We need the piece that ties the back of a moulded PP housing shell to the machine's upright side wall. Two per machine, 100 a year; the same piece must serve left and right.

Take the axis of an M5 tapped hole in the wall's outer face as datum. The shell's outer back surface lies 14 mm in front of that axis at the wall, and curves away to 15.4 mm at 12 mm out from the wall. The shell's cut edge stands 1 mm off the wall. The M5 screw comes from outside, with a washer of 15 mm.

The shell is lowered from above, close past the wall, and its position varies by some tenths. Its weight rests elsewhere. If somebody lifts the back of the 50 kg machine by the shell, each piece takes 123 N upwards. No hole may be made in the shell, and chemicals may drip here.

With no hole allowed in the shell, the ear is welded on, so it is PP like the shell. It is a small block milled from bar: 12 mm thick, 24 mm high, and ending 12 mm behind the screw. Its front follows the shell's curve, so it meets the shell for the weld over all its width but the 1 mm by which the cut edge stands off.

The lift acts about 14.5 mm from the weld: 123 × 14.5 = 1,780 N mm. The ear is welded with hot gas, which joins it only round its edge, so count just the beads along top and bottom: 11 mm long, with a throat of 3 mm, 33 mm² each. They lie 24 mm apart and take 1,780 / 24 = 74 N each, or 2.2 MPa; the lift itself adds 123 / 66 = 1.9 MPa of shear. Together that is 2.9 MPa, low for welded PP.

The hole is 6.6 mm for an M5 screw. That gives 0.8 mm of play all round for the shell's scatter, and the 15 mm washer still covers it. The edges of top and bottom are chamfered by 1 mm, so the ear doesn't catch as the shell comes down past the wall. Being symmetrical top to bottom, it fits the other side when turned over.

The model, in CadQuery:

```python
"""Shell ear, drawn for the right-hand wall.

The origin lies 120 inward of the wall's outer face and 233 in front of the screw's axis, level with it.
x runs outward, y to the rear and z up.
"""

import math
import cadquery as cq

HALF_W, HALF_D, CORNER_R, BOW = 235, 225, 115, 6  # a rounded square with bowed sides
CORNER_X, CORNER_Y = HALF_W - CORNER_R - BOW, HALF_D - CORNER_R - BOW
EAR_T = 12
EAR_H = 24
EAR_Y = 233
EAR_HOLE = 6.6
EAR_LEAD = 1  # lead-in: the shell comes down close past the wall, here called the cheek
CHEEK_IN = 100
CHEEK_T = 20
CHEEK_OUT = CHEEK_IN + CHEEK_T

# The shell's bowed side runs smoothly into its corner arc at END_X
BOW_ANGLE = 2 * math.atan(BOW / CORNER_X)
BOW_R = CORNER_R + CORNER_X / math.sin(BOW_ANGLE)
END_X = CORNER_X + CORNER_R * math.sin(BOW_ANGLE)


def on_bow(x):
    """The point of the shell's bowed side at x."""
    return (x, HALF_D - BOW_R + math.sqrt(BOW_R**2 - x**2))


def on_corner(x):
    """The point of the shell's corner arc at x."""
    return (x, CORNER_Y + math.sqrt(CORNER_R**2 - (x - CORNER_X) ** 2))


x0, x1 = CHEEK_OUT, CHEEK_OUT + EAR_T
top = EAR_Y + EAR_H / 2

result = (
    cq.Workplane("XY")
    .moveTo(x0, top)
    .lineTo(*on_bow(x0))
    .threePointArc(on_bow((x0 + END_X) / 2), on_corner(END_X))
    .threePointArc(on_corner((END_X + x1) / 2), on_corner(x1))
    .lineTo(x1, top)
    .close()
    .extrude(EAR_H / 2, both=True)
    .faces("|Z")
    .edges()
    .chamfer(EAR_LEAD)
    .faces(">X")
    .workplane(origin=(x1, EAR_Y, 0))
    .hole(EAR_HOLE)
)
```
